- Holds two plug sockets at the rear of a servo motor, so that its housing can be drawn off without cutting leads.
- Datum: the motor's axis, and the line midway between the sockets.
- Stands on two M4 threaded posts, 7 mm across flats, at radius 55.5 mm, 8° to either side.
- Sockets at radius 55.5 mm, 25° to either side: 14 x 8 mm and 17 x 8 mm, long side round the axis. They snap into a 1.5 mm sheet.
- Inside it is a fixed 90 mm round. The housing slides past outside, through a 136 mm opening.
- Leads pass beyond 40° on either side.
- A plug is pushed in by hand; allow 50 N.
- Dry, near 100 °C. Quantity: 400 a year.

The sockets fix the sheet at 1.5 mm, and the space is a narrow arc. So the part is a flat sector, from 92 to 134 mm diameter, with 1 mm of air to the round inside it and 1 mm to the housing that slides past. It spans 76°, which keeps it out of the leads' way.

With both posts near the middle, each socket overhangs by 16.4 mm. At 50 N the worst bending is at a post's hole: 820 N mm on (21 - 4.5) x 1.5² / 6 = 6.2 mm³, or 133 MPa. 5052-H32 yields at about 190 MPa, so a hard push doesn't bend it for good.

The outline, the two 4.5 mm screw holes and the socket openings are laser-cut in one go. The openings have 0.1 mm of play all round. Corners of 3 mm radius and tumbling take off the edges that could cut a lead.

The model, in build123d:

```python
"""Signal panel."""

import math
from build123d import *

SWITCH_WAY = 25
SOCKET_R = 55.5
HALL_SOCKET = dict(angle=SWITCH_WAY, ways=8, pitch=3, w=14, h=8, length=17, plug=14, plug_in=7)  # Molex Micro-Fit
RESOLVER_SOCKET = dict(angle=-SWITCH_WAY, ways=10, pitch=3, w=17, h=8, length=17, plug=14, plug_in=7)
SOCKET_PLAY = 0.1
PANEL_T = 1.5
PANEL_D = 134
PANEL_BORE = 92
PANEL_CORNER_R = 3
SIGNAL_PANEL = dict(middle=0, arc=76, posts=16, sockets=[HALL_SOCKET, RESOLVER_SOCKET])
CLEARANCE = {3: 3.4, 4: 4.5, 5: 5.5, 6: 6.6}


def polar(r, degrees):
    return r * math.cos(math.radians(degrees)), r * math.sin(math.radians(degrees))


def bolt_circle(d, angles, z=0):
    return [(*polar(d / 2, a), z) for a in angles]


panel = SIGNAL_PANEL

with BuildPart() as plate:
    with BuildSketch() as outline:
        Polygon((0, 0), polar(PANEL_D, -panel["arc"] / 2), polar(PANEL_D, panel["arc"] / 2), align=None)
        Circle(PANEL_D / 2, mode=Mode.INTERSECT)
        Circle(PANEL_BORE / 2, mode=Mode.SUBTRACT)
        fillet(outline.vertices().filter_by(lambda v: abs(v.Y) > 1), PANEL_CORNER_R)
        with Locations(*bolt_circle(2 * SOCKET_R, (-panel["posts"] / 2, panel["posts"] / 2))):
            Circle(CLEARANCE[4] / 2, mode=Mode.SUBTRACT)
        for socket in panel["sockets"]:
            with Locations(Rot(0, 0, socket["angle"] - panel["middle"]) * Pos(SOCKET_R, 0)):
                Rectangle(socket["h"] + 2 * SOCKET_PLAY, socket["w"] + 2 * SOCKET_PLAY, mode=Mode.SUBTRACT)
    extrude(amount=PANEL_T)

result = plate.part
```
